A solid wheel, 200 mm across and 50 mm wide, carries a trailer's drawbar with 1,500 N. This piece is its inner ring: it joins a steel rim to a softer rubber tread that is vulcanised on its outside. The rim closes from both sides and forms a trough, with lips 41 mm apart between their faces at 63 mm radius, which curve below into sloping sides that meet near 48 mm. The ring must not creep round the rim or stretch off it when the wheel is pushed sideways. Number needed: 60,000 a year, for outdoor use.

A tyre soft enough to roll well would stretch off the rim, so the ring is hard: natural rubber of 90 Shore A, compression moulded.

Its foot fills the trough as a wedge. Between the lips it is 42 mm wide, so each half of the rim squeezes it by 0.5 mm, and that grip keeps it from creeping. The foot ends at 52 mm radius, above the bottom of the trough, so the sloping sides do the wedging.

Above the lips the ring widens to the full 50 mm. Its outside reaches 75.5 mm radius, which makes it 23.5 mm thick and leaves a similar thickness for the tread, so both cure in reasonable time. The outer face is crowned; the mould parts there, and the tread covers the line. At the sidewalls the seam between the layers falls in a groove at 73 mm radius.

The model, in OpenSCAD:

```openscad
// Tyre base. Hard rubber, 90 Shore A, that keeps the tyre from stretching off; its foot is wedged between the rim halves.

$fn = 96;
REVOLVE_FN = 360;
CROWN_FN = 720;

SIDEWALL_R = 81;
TYRE_W = 50;
GROOVES = 3;
GROOVE_R = 73;
GROOVE_PITCH = 4.5;
GROOVE_W = 1.4;
// two layers, each cured under 25 thick
TYRE_FOOT_R = 52;
TYRE_BASE_R = 75.5;
TYRE_BASE_CROWN = 125;
TYRE_PINCH = 0.5; // each rim half squeezes the tyre by this
RIM_D = 126;
DISH_R = 48;
LIP_R = 55;
LIP_BEND = 9;
RIM_W = 44;
RIM_T = 1.5;
CHAMFER = 0.5;

bead = RIM_W / 2 - RIM_T + TYRE_PINCH;
seat = RIM_T / 2 - TYRE_PINCH;
foot = (TYRE_FOOT_R - DISH_R - seat) * bead / (LIP_R - DISH_R); // half width at the foot

// points of the arc of radius r that rounds corner b between a and c
function fillet(a, b, c, r) =
    let (
        u = (a - b) / norm(a - b),
        v = (c - b) / norm(c - b),
        w = (u + v) / norm(u + v),
        n = (u - v) / norm(u - v),
        half = acos(u * v) / 2,
        centre = b + w * r / sin(half),
        sweep = 90 - half,
        steps = ceil($fn * sweep / 180)
    )
    [for (i = [0 : steps])
        let (t = sweep * (1 - 2 * i / steps))
        centre + r * (n * sin(t) - w * cos(t))];

corners = [
    [TYRE_FOOT_R, foot],
    [LIP_R + seat, bead],
    [RIM_D / 2 + seat, bead],
    [RIM_D / 2 + RIM_T, TYRE_W / 2],
    [SIDEWALL_R, TYRE_W / 2],
];
// corners from the lip out to the sidewall
radii = [LIP_BEND - RIM_T / 2, CHAMFER, RIM_T];

side = concat(
    [corners[0]],
    [for (i = [1 : 3])
        each fillet(corners[i - 1], corners[i], corners[i + 1], radii[i - 1])],
    [corners[4]]
);
outline = concat(
    side,
    [for (i = [len(side) - 1 : -1 : 0]) [side[i][0], -side[i][1]]]
);

module grooves() {
    for (i = [0 : GROOVES - 1], z = [-TYRE_W / 2, TYRE_W / 2])
        translate([GROOVE_R + (i - (GROOVES - 1) / 2) * GROOVE_PITCH, z])
            circle(d = GROOVE_W, $fn = 48);
}

module section() {
    intersection() {
        difference() {
            polygon(outline);
            grooves();
        }
        translate([TYRE_BASE_R - TYRE_BASE_CROWN, 0])
            circle(r = TYRE_BASE_CROWN, $fn = CROWN_FN);
    }
}

rotate_extrude($fn = REVOLVE_FN)
    section();
```
